- What it does: shows the loop's number on the front of a rail-mounted unit. The fitter changes it when the loop is renamed.
- Datum: the housing's top face, at the middle of the groove.
- Groove: mouth 6.5 mm wide. From 2.35 to 2.55 mm down it widens on both sides to 7.2 mm, with sloping shoulders. Free depth 3.15 mm; 4.8 mm long across the unit.
- Pry gap: the housing's side wall is cut down 0.6 mm below the top face, over 6.4 mm, for a screwdriver.
- Neighbours: another label's centre lies 10.1 mm along the top. Units stand in a row at 6.2 mm pitch.
- Handling: pressed in by thumb, pried out with a blade while the unit is off its rail, and fitted again.
- Cabinet air, −40 to 70 °C; black print must read well.
- 100,000 a year.

A label that is pried out and refitted needs snap legs that survive bending, so I mould it in white PA6, which is tough and takes print.

The plate is 10.0 × 6.0 mm, which leaves 0.1 mm to the next label and 0.2 mm to the next unit's label. It is 0.6 mm thick, with the upper edges of its two ends rounded.

Two legs, 0.5 mm thick and 4.0 mm wide, span 6.4 mm in the 6.5 mm mouth. Each has a 0.35 mm barb, so it bends in 0.30 mm on the way through. As a cantilever 2.65 mm long it strains 1.5 × 0.5 × 0.30 / 2.65² = 3.2%, and somewhat less in fact because the plate gives too.

The barbs slope on both sides. The lower slope is 45° for easy pressing in. The upper one is blunter, so the marker holds by itself but still lets go when a blade lifts the plate.

Plate and legs form one profile along the mould's pull, so the barbs need no slides.

The model, in FreeCAD:

```python
"""Top marker."""

import FreeCAD as App
import Part
from FreeCAD import Vector

EDGE_R = 0.3
PLAY = 0.1
TOP_TAG = (10.0, 6.0, 6.4, 3.0, 0.35)
TAG_T = 0.6
TAG_LEG_W, TAG_LEG_T, BARB_L, BARB_BACK = 4.0, 0.5, 0.35, 0.2


def make_marker(length, width, span, leg, barb):
    """The barbs slope both ways, so that the marker can be pried off and fitted again."""
    x, crest = span / 2, BARB_L - leg
    hook = [(x - TAG_LEG_T, 0), (x - TAG_LEG_T, -leg), (x, -leg), (x + barb, crest), (x + barb, crest + PLAY),
            (x, crest + PLAY + BARB_BACK), (x, 0)]

    plate = Part.makeBox(length, TAG_T, width, Vector(-length / 2, 0, -width / 2))
    top_ends = [e for e in plate.Edges
                if e.CenterOfMass.y > TAG_T - 1e-6 and abs(e.CenterOfMass.x) > length / 2 - 1e-6]
    plate = plate.makeFillet(EDGE_R, top_ends)

    outline = Part.makePolygon([Vector(px, py, -TAG_LEG_W / 2) for px, py in hook + hook[:1]])
    right = Part.Face(outline).extrude(Vector(0, 0, TAG_LEG_W))
    left = right.mirror(Vector(0, 0, 0), Vector(1, 0, 0))
    return plate.multiFuse([right, left]).removeSplitter()


result = make_marker(*TOP_TAG)
Part.show(result)
```
